Inside a safe's door, the boltwork needs a removable back cover, 800 a year. It also carries a coin rack with about 10 kg of rolled coin.

Origin is the middle of the door, x towards its opening edge, y up. The cover lies on the flanges of a folded frame, 386 x 604 mm outside, with bends of 6 mm outside radius. The frame's window runs from x = -180 to 169 and y = -278 to 278. For the rack it is cut down to y = -282 between x = -180 and -98, and from y = -95 to -51 the flange on the opening side is cut away for a catch. M3 threads are waiting at x = -168, 0 and 168 on y = 289 and -289, and at (181, 0); the screws get 7 mm washers.

The rack, 78 x 534 mm, passes through the cover, centred on (-139, -13), and is welded to it. A ring with a 40 mm body, also welded in, sits at (6, 7) and guides the locksmith's change key. Managers see this face daily, and the locksmith takes it off for service.

A flat sheet is enough, since the frame's flanges support it and the folded rack stiffens it along the hinge side. I use 1.5 mm S235, laser-cut in one pass, at about 2.1 kg.

The outline is 374 x 592 mm, 6 mm inside the frame all round. That is where the frame's bends end, so the cover lies on flat metal only. It overlaps the window by 7 mm on the hinge side and 18 mm on the opening side, where it bridges the 44 mm gap at the catch.

The rack's cut-out has 0.2 mm a side and the ring's hole 0.1 mm, close enough to hold both in place for welding. The seven screw holes are 4 mm for M3, so the cover still goes on if welding has moved the frame's threads by up to half a millimetre; the washers cover the holes. Beside the rack only 8.8 mm of sheet remain, too narrow for another row of screws.

CAD program (FreeCAD, mm):

```python
"""Cover."""

import FreeCAD as App
import Part
from FreeCAD import Vector

T, THIN = 3, 1.5                        # sheet; every bend has an inside radius of one thickness
BOX_W = 386
BOX_H = 604
COVER_SCREWS = [(x, y) for y in (-289, 289) for x in (-168, 0, 168)] + [(181, 0)]  # M3 pan heads on washers
RING_AT = (6, 7)
RING_BODY = 40
RACK_X = -139
RACK_W = 78
RACK_Y = -280
RACK_H = 534

width, height = BOX_W - 4 * T, BOX_H - 4 * T
cover = Part.makeBox(width, height, THIN, Vector(-width / 2, -height / 2, 0))
corners = [e for e in cover.Edges if e.BoundBox.ZLength > THIN / 2]
cover = cover.makeFillet(2, corners)

openings = [
    Part.makeBox(
        RACK_W + 0.4,
        RACK_H + 0.4,
        THIN,
        Vector(RACK_X - RACK_W / 2 - 0.2, RACK_Y - 0.2, 0),
    ),
    Part.makeCylinder(RING_BODY / 2 + 0.1, THIN, Vector(*RING_AT, 0)),
]
openings += [Part.makeCylinder(2, THIN, Vector(x, y, 0)) for x, y in COVER_SCREWS]
cover = cover.cut(openings)

result = cover
Part.show(result)
```
